On the side of a robot's elbow, two 26 mm corrugated conduits end and their nine leads fan out, two to a plug and seven through a window into the elbow; this hood protects the place from spatter and holds the conduits' ends. Take the flat cast pad as height 0 and its first M4 thread as origin. The other threads are at (0, 43), (52, 63) and (56, -7). A separate 3 mm floor lies on the pad. On the floor stands the plug, 18 x 50 mm and 32 mm high, centred at (50, 29). Its leads enter the long side that faces the conduits. The conduits pass over the origin side by side, 33 mm apart and 20 mm up. They leave toward -140° in plan and rise outward at 20°. They tug lightly as the arm moves, and they can't be threaded through a closed hole, since their leads are already connected. 300 a year.

The shape is a faceted box with a slanted, split mouth. At 300 a year a mould doesn't pay, and bent sheet couldn't form the mouth, so the hood is printed in PA12, tumbled and painted.

Its top lies 48 mm above the pad and its walls are 3 mm thick, which leaves 10 mm over the plug. The leads bend beside it, between mouth and plug. A 13 mm bevel runs round the top.

The hood ends on the conduits' own axes and holds their upper halves; the floor piece holds the lower ones. The conduits are simply laid in. Each half bore is 25.6 mm, slightly under the conduit, and has a 1 mm rib that sits in a corrugation, so a tug can't draw the conduit out.

One screw passes between the two conduits and closes the mouth where the pull acts. Three more stand in 13 mm bosses, with their heads sunk so that 5 mm of plastic lies under each.

The part in CadQuery (millimetres):

```python
"""Elbow cover. z = 0 is the pad; the first thread, the brief's origin, lies at (116, 117) here."""

import math
import cadquery as cq

CLEAR = 4.5  # M4, ISO 273 medium

CONDUIT_D = 26
CONDUIT_GRIP = 0.4
CONDUIT_SPOTS = (-16.5, 16.5)
SIDE_COVER, SIDE_FACET = [(104, 166), (166, 198), (203, 182), (207, 132), (188, 102), (148, 92), (110, 112)], 13
SIDE_DEEP = 48
SIDE_WALL = 3
SIDE_SPOTS = [(116, 160), (168, 180), (172, 110)]
MOUTH_AT, MOUTH_ANGLE, MOUTH_SLOPE, MOUTH_UP, MOUTH_RIB = (116, 117), -140, 20, 20, 1
SNOUT_HALF, SNOUT_HIGH, SNOUT_OUT, SNOUT_IN, SNOUT_ROOT = 33, 42, 12, 6, 20

c, s = math.cos(math.radians(MOUTH_ANGLE)), math.sin(math.radians(MOUTH_ANGLE))
SNOUT = cq.Plane(origin=(*MOUTH_AT, 0), xDir=(-s, c, 0), normal=(c, s, 0))
MOUTH = cq.Location(SNOUT) * cq.Location((0, MOUTH_UP, 0), (1, 0, 0), -MOUTH_SLOPE)


def snout(inset, start, out):
    half, high, r = SNOUT_HALF - inset, SNOUT_HIGH - inset, 14 - inset
    return (
        cq.Workplane(SNOUT)
        .workplane(offset=start)
        .moveTo(-half, inset)
        .lineTo(half, inset)
        .lineTo(half, high - r)
        .threePointArc((half - r + r * math.sqrt(0.5), high - r + r * math.sqrt(0.5)), (half - r, high))
        .lineTo(r - half, high)
        .threePointArc((r - half - r * math.sqrt(0.5), high - r + r * math.sqrt(0.5)), (-half, high - r))
        .close()
        .extrude(out - start)
    )


def side_box():
    """A faceted box round the wrist harness's plug, with a snout that grips the conduits' ends."""
    hood = cq.Workplane().polyline(SIDE_COVER).close().extrude(SIDE_DEEP).faces(">Z").edges().chamfer(SIDE_FACET)
    # the facets' walls are SIDE_WALL thick too
    room = (
        cq.Workplane(origin=(0, 0, SIDE_WALL))
        .polyline(SIDE_COVER)
        .close()
        .offset2D(-SIDE_WALL, "intersection")
        .extrude(SIDE_DEEP - 2 * SIDE_WALL)
        .faces(">Z")
        .edges()
        .chamfer(SIDE_FACET - (2 - math.sqrt(2)) * SIDE_WALL)
    )

    r = (CONDUIT_D - CONDUIT_GRIP) / 2
    grip = (
        cq.Workplane("XZ")
        .polyline([(0, 20), (r, 20), (r, 0.8), (r - MOUTH_RIB, 0.5), (r - MOUTH_RIB, -0.5), (r, -0.8), (r, -20), (0, -20)])
        .close()
        .revolve(360, (0, 0, 0), (0, 1, 0))
    )
    mouth = snout(0, -SNOUT_IN, SNOUT_OUT)
    for at in CONDUIT_SPOTS:
        mouth = mouth.cut(cq.Workplane(obj=grip.val().moved(MOUTH * cq.Location((at, 0, 0)))))

    bosses = (
        cq.Workplane()
        .pushPoints(SIDE_SPOTS)
        .circle(13 / 2)
        .extrude(SIDE_DEEP)
        .union(cq.Workplane(origin=(*MOUTH_AT, SNOUT_HIGH - 1)).circle(13 / 2).extrude(SIDE_DEEP - SNOUT_HIGH + 1))
        .intersect(hood)
    )

    box = (
        hood.union(snout(0, -SNOUT_ROOT, SNOUT_OUT))
        .cut(room)
        .cut(snout(SIDE_WALL, -SNOUT_ROOT, SNOUT_OUT))
        .union(mouth)
        .union(bosses)
    )
    top = cq.Workplane(origin=(0, 0, SIDE_DEEP))
    for spots, seat in ((SIDE_SPOTS, 8), ([MOUTH_AT], 27)):
        box = box.copyWorkplane(top).pushPoints(spots).cboreHole(CLEAR, 8, SIDE_DEEP - seat)
    return box


def floor_side():
    """All that lies under the joint of floor and hood."""
    rise = math.tan(math.radians(MOUTH_SLOPE))
    steps = [(-130, 0), (SNOUT_OUT, 0), (SNOUT_OUT, MOUTH_UP + SNOUT_OUT * rise), (-SNOUT_IN, MOUTH_UP - SNOUT_IN * rise), (-SNOUT_IN, SIDE_WALL), (-130, SIDE_WALL)]
    return cq.Workplane(cq.Plane(SNOUT.origin, SNOUT.zDir, -SNOUT.xDir)).polyline(steps).close().extrude(90, both=True)


result = side_box().cut(floor_side())
```
